- Closed, oil-tight frame of an indexing drive; 600 a year, used indoors.
- Datum: vertical output axis and base plane.
- Top: retainer M180x2 and bearing 165 mm, its back 24 mm below the top face, which is at 220 mm.
- Bottom: retainer M100x2 and bearing 95 mm, its back 31 mm up.
- Both sides: bearing carriers 100 mm in diameter, level axis 110 mm behind the output axis and 109.5 mm up, bearing on inside faces 60 mm from the centre plane.
- Inside turn a turret 148 mm across and a cam 120 mm in diameter, 84 mm wide. The carriers, with 108 mm flanges, and the cam must be fitted from behind.
- Frame bolts: M12 on 172 x 274 mm, top and bottom.
- Rear cover: 142 x 178 mm with a gasket, on ten M6 screws.
- Smaller fittings: drain plug R3/8 and grease nipple M6x1 in one side; two M10 set screws to each carrier and one M6 to each retainer; four M8 threads in each side and in the front; two front plates on six 2 mm rivets.
- Loads: 7 kN down and 5.5 kN sideways at the output; 4.7 kN along the side bores.

The bores must stay square and in place under load, so the frame is one piece with no joint across them. At 600 a year a pattern and cores suit it: sand-cast iron, stress relieved, then bored.

The outside is 200 x 310 x 220 mm. Corner lugs 38 mm high take the M12 bolts, with pockets between them for the heads. Raised pads are machined; the faces between them stay as cast, with 1° of draft on the walls, 1.5° in the pockets and 4 mm fillets. Round the turret the wall is about 10 mm thick at its thinnest.

A rear window of 108 x 136 mm passes the carriers edge-on and the cam. The carriers' inside seats are faced to 118 mm, so their flanges bear on a true surface.

One tight place is the front wall beside the M180 thread relief, at about 3.4 mm. The bearing bore below it is smaller and leaves more metal.

The model, in build123d:

```python
"""Housing."""

from math import cos, radians, sin, tan
from build123d import *

SIDE, FRONT, REAR, HEIGHT = 100, -98, 212, 220
CENTRES, AXIS_Z = 110, HEIGHT / 2
MIDDLE_Y = (FRONT + REAR) / 2
LUG, PAD_X, POCKET_X, POCKET_Y, POCKET_BEVEL = 38, 54, 67, -52, 17  # corner lugs, and the bolt pockets between them
WALL_RECESS, DECK_RECESS, FOOT_H, RECESS_SLOPE = 4.5, 5, 6, 30
SIDE_RECESS, CHANNEL, TRAY_Y, TRAY_R = (-45, 20), (97, 160), 166, 16  # where the recesses in sides and top lie along y
NOTCH_Y, NOTCH_R, BULGE_R = 167, 12, 73  # the rear pockets pass round the input bosses
DRAFT, POCKET_DRAFT, CAST_R, EDGE = 1, 1.5, 4, 1.5
PAST = 12  # cast hollows run on through the pads' machining stock
ROOM_R, ROOM_Z, ROOM_STEP_Y, CHAMBER_X, CHAMBER_Y = 84, (23, 200), 150, 57, 190
UPPER_BOSS_R, BOSS_R, BORE_DEPTH, NOTCH_X = 96, 58, 54, 72
WINDOW = (108, 136, 10)  # lets in the sleeves, the cam, and a hook spanner for its nut
MOUNT_D, MOUNT_GRID = 13, (172, 274)
PAD_THREAD, PAD_DEPTH, SIDE_GRID, FRONT_GRID = 8, 18, (232, 190), (130, 190)
G38 = (16.66, 1.337)
DRAIN_X = 96.5
DRAIN_DEPTH = 18
WELL_HOLE = 6
NIPPLE_Y, NIPPLE_D, NIPPLE_L, NIPPLE_POCKET, GREASE_HOLE = 32, 6, 5.5, (18, 11), (5, 14)  # for the upper bearing
UPPER_BEARING = (120, 165, 29, 23)
LOWER_BEARING = (60, 95, 23, 17.5)
CHAMFER = 1
LARGE_PORT = (180, 2, UPPER_BEARING[1])
SMALL_PORT = (100, 2, LOWER_BEARING[1])
PORT_DEPTH = 14
PLUG_L = 24
UNDERCUT = 0.25
GALLERY = (21, 27, 1.5)
PASSAGE_AT = 25
SUNK = 1
LOWER_FACE, SLEEVE_FACE = FOOT_H + SUNK, SIDE - SUNK
LOCK_D = 6
LOCK_SEAT = 12
LOCK_REACH = 40
LOCK_EDGE = 7
LOCK_ANGLE = 20
SLEEVE_D = 100
ECCENTRIC = 0.5
SLEEVE_L = 39
BACK_FACE_D = 118
LEAD_IN = 2
CLAMP_D = 10
CLAMP_X = 82
CLAMP_ANGLE = 25
CLAMP_GROOVE = (12, 0.5)
CLAMP_HOLE_L = 25
SCREW_D = 6
SCREW_HOLE = 6.6
SCREW_DEPTH = 15
COVER_SCREWS = [(x, y) for x in (-63, 63) for y in (-80, -27, 27, 80)] + [(0, -80), (0, 80)]
RATING_PLATE = (70, 45, 133, [(x, y) for x in (-31, 31) for y in (-19, 19)])
WARNING_PLATE = (46, 30, 171, [(-20, 0), (20, 0)])
RIVET_D = 2
RIVET_DEPTH = 6
UP, DOWN = (Align.CENTER, Align.CENTER, Align.MIN), (Align.CENTER, Align.CENTER, Align.MAX)
TOP_FACE, UNDERSIDE = Plane((0, MIDDLE_Y, HEIGHT), (1, 0, 0), (0, 0, 1)), Plane((0, MIDDLE_Y, 0), (1, 0, 0), (0, 0, -1))
UPPER_PLACE, LOWER_PLACE = Pos(0, 0, HEIGHT), Location((0, 0, LOWER_FACE), (180, 0, 0))
FRONT_FACE = Plane((0, FRONT, AXIS_Z), (1, 0, 0), (0, -1, 0))
PLATE_WALL = FRONT_FACE.location * Location((0, AXIS_Z, -WALL_RECESS), (-DRAFT, 0, 0)) * Pos(0, -HEIGHT)
REAR_FACE = Plane((0, REAR, AXIS_Z), (-1, 0, 0), (0, 1, 0))
DRAIN = Plane((-DRAIN_X, 0, LOWER_FACE + PASSAGE_AT), z_dir=(-1, 0, 0))
WELL_HOLE_L = DRAIN_X - SMALL_PORT[2] / 2 + 1
NIPPLE = Plane((NIPPLE_POCKET[1] - SIDE, NIPPLE_Y, HEIGHT - PASSAGE_AT), z_dir=(-1, 0, 0))
SLEEVE_Z = AXIS_Z - ECCENTRIC
LOCKS = [Plane(Rot(0, 0, 180 - LOCK_ANGLE) * Pos(LARGE_PORT[0] / 2, 0, HEIGHT - LOCK_EDGE) * Plane.YZ.location),
         Plane((-SMALL_PORT[0] / 2, 0, FOOT_H + LOCK_EDGE), z_dir=(-1, 0, 0))]
CLAMPS = [Plane((x, CENTRES, SLEEVE_Z), z_dir=(0, cos(angle), sin(angle))).offset(SLEEVE_D / 2 - CLAMP_GROOVE[1])
          for x in (CLAMP_X, -CLAMP_X) for angle in (radians(CLAMP_ANGLE), -radians(CLAMP_ANGLE))]


def both_sides(x, y=CENTRES, z=AXIS_Z):
    """A place on each side of the housing, with its z outward and its y up."""
    return [Plane((way * x, y, z), (0, way, 0), (way, 0, 0)).location for way in (1, -1)]


def turned(*profile):
    with BuildPart() as piece:
        with BuildSketch(Plane.XZ):
            Polygon(*profile, align=None)
        revolve()
    return piece.part


def splay(body, plane, angle):
    """Drafts the walls of a prism, so that it widens from this plane on."""
    draft(body.faces().sort_by(Axis(plane.origin, plane.z_dir))[1:-1], plane, -angle)


def recess(face, width, length, depth, corner=2 * CAST_R):
    """A shallow cast recess in a face, with sloping sides and a rounded floor."""
    with BuildPart() as hollow:
        with BuildSketch(Plane.XY.offset(-depth)):
            RectangleRounded(width, length, corner)
        extrude(amount=depth + PAST)
        splay(hollow, Plane.XY, RECESS_SLOPE)
        fillet(hollow.edges().group_by(Axis.Z)[0], CAST_R)
    return face * hollow.part


def wall_recess(face, width):
    """A recess down a wall, drafted both ways from the parting."""
    with BuildPart() as hollow:
        with BuildSketch(Plane.XZ) as section, Locations(Location((0, PAST), 180)):
            Trapezoid(width + 2 * PAST * tan(radians(RECESS_SLOPE)), PAST + WALL_RECESS, 90 - RECESS_SLOPE, align=UP[1:])
            fillet(section.vertices(), CAST_R)
        extrude(amount=AXIS_Z + PAST)
        splay(hollow, Plane.XZ.offset(AXIS_Z), DRAFT)
        mirror(about=Plane.XZ)
    return face * hollow.part


def housing_hollows():
    """All that is cast below the machined pads."""
    pocket_wall, notch_wall = Plane.YZ.offset(POCKET_X), Plane.YZ.offset(NOTCH_X)
    with BuildPart() as front_pocket:
        with BuildSketch(pocket_wall), Locations((POCKET_Y, AXIS_Z)):
            Rectangle(POCKET_Y - FRONT + PAST, HEIGHT - 2 * LUG, align=(Align.MAX, Align.CENTER))
        extrude(amount=SIDE - POCKET_X + PAST)
        splay(front_pocket, pocket_wall, POCKET_DRAFT)
        chamfer(front_pocket.edges().group_by(Axis.X)[0].sort_by(Axis.Y)[-1], POCKET_BEVEL)
        fillet(front_pocket.edges(), CAST_R)
    with BuildPart() as rear_pocket:
        with BuildSketch(notch_wall) as notch:
            with Locations((NOTCH_Y, AXIS_Z)):
                Rectangle(REAR - NOTCH_Y + 2 * PAST, HEIGHT - 2 * LUG, align=(Align.MIN, Align.CENTER))
            with Locations((CENTRES, AXIS_Z)):
                Circle(BULGE_R, mode=Mode.SUBTRACT)
            fillet(notch.vertices().filter_by(lambda v: abs(v.Y - AXIS_Z) > 1), NOTCH_R)
        extrude(amount=SIDE - NOTCH_X + PAST)
        splay(rear_pocket, notch_wall, POCKET_DRAFT)
        fillet(rear_pocket.edges().group_by(Axis.X)[0], CAST_R)
    side = both_sides(SIDE, sum(SIDE_RECESS) / 2)[0]
    hollows = [front_pocket.part, rear_pocket.part, wall_recess(side, SIDE_RECESS[1] - SIDE_RECESS[0])]
    return [*hollows, *(hollow.mirror(Plane.YZ) for hollow in hollows),
            wall_recess(FRONT_FACE.location, 2 * PAD_X),
            recess(Pos(0, sum(CHANNEL) / 2, HEIGHT), 3 * SIDE, CHANNEL[1] - CHANNEL[0], DECK_RECESS),
            recess(UNDERSIDE, 2 * PAD_X, 2 * REAR, FOOT_H),
            recess(UNDERSIDE, 3 * SIDE, 2 * (MIDDLE_Y - SIDE_RECESS[0]), FOOT_H),
            recess(Pos(0, REAR, HEIGHT), 2 * PAD_X, 2 * (REAR - TRAY_Y), DECK_RECESS, TRAY_R)]


def housing_room():
    """The cored oil room with its bearing bosses and the rear window"""
    with BuildPart() as room:
        with BuildSketch(Plane.XY.offset(ROOM_Z[0])) as plan:
            Rectangle(2 * ROOM_R, ROOM_STEP_Y, align=UP[1:])
            Rectangle(2 * CHAMBER_X, CHAMBER_Y, align=UP[1:])
            fillet(plan.vertices().filter_by(lambda v: v.Y > 1), 2 * CAST_R)
            Circle(ROOM_R)
        extrude(amount=ROOM_Z[1] - ROOM_Z[0])
        with Locations((0, 0, HEIGHT - PLUG_L - UPPER_BEARING[3])):
            Cylinder(UPPER_BOSS_R, HEIGHT, align=UP, mode=Mode.SUBTRACT)
        with Locations((0, 0, LOWER_FACE + PLUG_L + LOWER_BEARING[3])):
            Cylinder(BOSS_R, HEIGHT, align=DOWN, mode=Mode.SUBTRACT)
        with BuildSketch(*both_sides(CHAMBER_X, CHAMBER_Y)):
            SlotCenterToCenter(2 * (CHAMBER_Y - CENTRES), 2 * BOSS_R)
        extrude(amount=SIDE, mode=Mode.SUBTRACT)
        fillet(room.edges(), CAST_R)
        with BuildSketch(REAR_FACE):
            RectangleRounded(*WINDOW)
        extrude(amount=REAR - CHAMBER_Y + 2 * CAST_R, both=True)
    return room.part


def port(size, depth, sunk=0, gallery=False):
    """The seat of a retainer: chamfer, fine thread and its relief, lead-in for the O-ring, H7 bore."""
    with BuildPart() as seat:
        with BuildSketch(Plane.XZ):
            Polygon((0, -depth), *port_profile(size, depth, sunk), (0, sunk + CAST_R), align=None)
            for r, z0, z1 in port_grooves(size)[:1 + gallery]:
                Polygon((0, z0), (r, z0), (r, z1), (0, z1), align=None)
        revolve()
    return seat.part


def port_grooves(size):
    """Thread relief and gallery: radius, from, to."""
    thread, pitch, bore = size
    return [(thread / 2 + UNDERCUT, -PORT_DEPTH, 2 * pitch - PORT_DEPTH), (bore / 2 + GALLERY[2], -GALLERY[1], -GALLERY[0])]


def port_profile(size, depth, sunk=0):
    mouth, r = size[0] / 2, size[2] / 2
    return [(r, -depth), (r, -PORT_DEPTH - CHAMFER), (r + CHAMFER, -PORT_DEPTH), (mouth, -PORT_DEPTH),
            (mouth, sunk - CHAMFER), (mouth + CHAMFER, sunk), (mouth + CHAMFER, sunk + CAST_R)]


def drilled(d, depth, mouth=0):
    """A hole from z = 0 down, with a chamfered mouth."""
    with BuildPart() as hole:
        Cylinder(d / 2, depth, align=DOWN)
        if mouth:
            Cone(0, d / 2 + mouth, d / 2 + mouth, align=DOWN)
    return hole.part


def grid(faces, spacing):
    return [Location(face) * at for face in faces for at in GridLocations(*spacing, 2, 2).local_locations]


SLEEVE_SEAT = [(BACK_FACE_D / 2, CHAMBER_X - SLEEVE_FACE - 1), (BACK_FACE_D / 2, -SLEEVE_L), (SLEEVE_D / 2 + CHAMFER, -SLEEVE_L),
               (SLEEVE_D / 2, LEAD_IN - SLEEVE_L), (SLEEVE_D / 2, SUNK - CHAMFER), (SLEEVE_D / 2 + CHAMFER, SUNK)]
MOUNT_HOLES = grid([TOP_FACE, UNDERSIDE], MOUNT_GRID)
PAD_HOLES = grid(both_sides(SIDE, MIDDLE_Y), SIDE_GRID) + grid([FRONT_FACE], FRONT_GRID)
COVER_HOLES = [REAR_FACE.location * Pos(at) for at in COVER_SCREWS]
RIVET_HOLES = [PLATE_WALL * Pos(x, z + y) for _, _, z, rivets in (RATING_PLATE, WARNING_PLATE) for x, y in rivets]

with BuildPart() as housing:
    for axis, mode in ((Axis.Z, Mode.ADD), (Axis.X, Mode.INTERSECT), (Axis.Y, Mode.INTERSECT)):
        with BuildPart(mode=mode) as block, Locations((0, MIDDLE_Y, AXIS_Z)):
            Box(2 * SIDE, REAR - FRONT, HEIGHT)
            chamfer(block.edges().filter_by(axis), EDGE)
    for hollow in [*housing_hollows(), housing_room()]:
        add(hollow, mode=Mode.SUBTRACT)
    with Locations(UPPER_PLACE):
        add(port(LARGE_PORT, BORE_DEPTH, gallery=True), mode=Mode.SUBTRACT)
    with Locations(LOWER_PLACE):
        add(port(SMALL_PORT, BORE_DEPTH, SUNK, gallery=True), mode=Mode.SUBTRACT)
    with Locations(*both_sides(SLEEVE_FACE, z=SLEEVE_Z)):
        add(turned((0, SLEEVE_SEAT[0][1]), *SLEEVE_SEAT, (0, SUNK)), mode=Mode.SUBTRACT)
    for places, hole in (
        (MOUNT_HOLES, drilled(MOUNT_D, LUG + 1, CHAMFER)),
        (PAD_HOLES, drilled(PAD_THREAD, PAD_DEPTH, CHAMFER)),
        (COVER_HOLES, drilled(SCREW_D, SCREW_DEPTH)),
        (RIVET_HOLES, drilled(RIVET_D, RIVET_DEPTH)),
        ([DRAIN], drilled(G38[0], DRAIN_DEPTH)),
        ([DRAIN], drilled(WELL_HOLE, WELL_HOLE_L)),
        ([NIPPLE.offset(NIPPLE_POCKET[1])], drilled(*NIPPLE_POCKET)),
        ([NIPPLE], drilled(NIPPLE_D, NIPPLE_L + 2)),
        ([NIPPLE], drilled(*GREASE_HOLE)),
        ([clamp.offset(CLAMP_HOLE_L) for clamp in CLAMPS], drilled(CLAMP_D, CLAMP_HOLE_L)),
        ([lock.offset(LOCK_SEAT) for lock in LOCKS], drilled(LOCK_D, LOCK_SEAT + 1)),
        ([lock.offset(LOCK_SEAT + LOCK_REACH) for lock in LOCKS], drilled(SCREW_HOLE, LOCK_REACH)),
    ):
        with Locations(*places):
            add(hole, mode=Mode.SUBTRACT)

result = housing.part
```
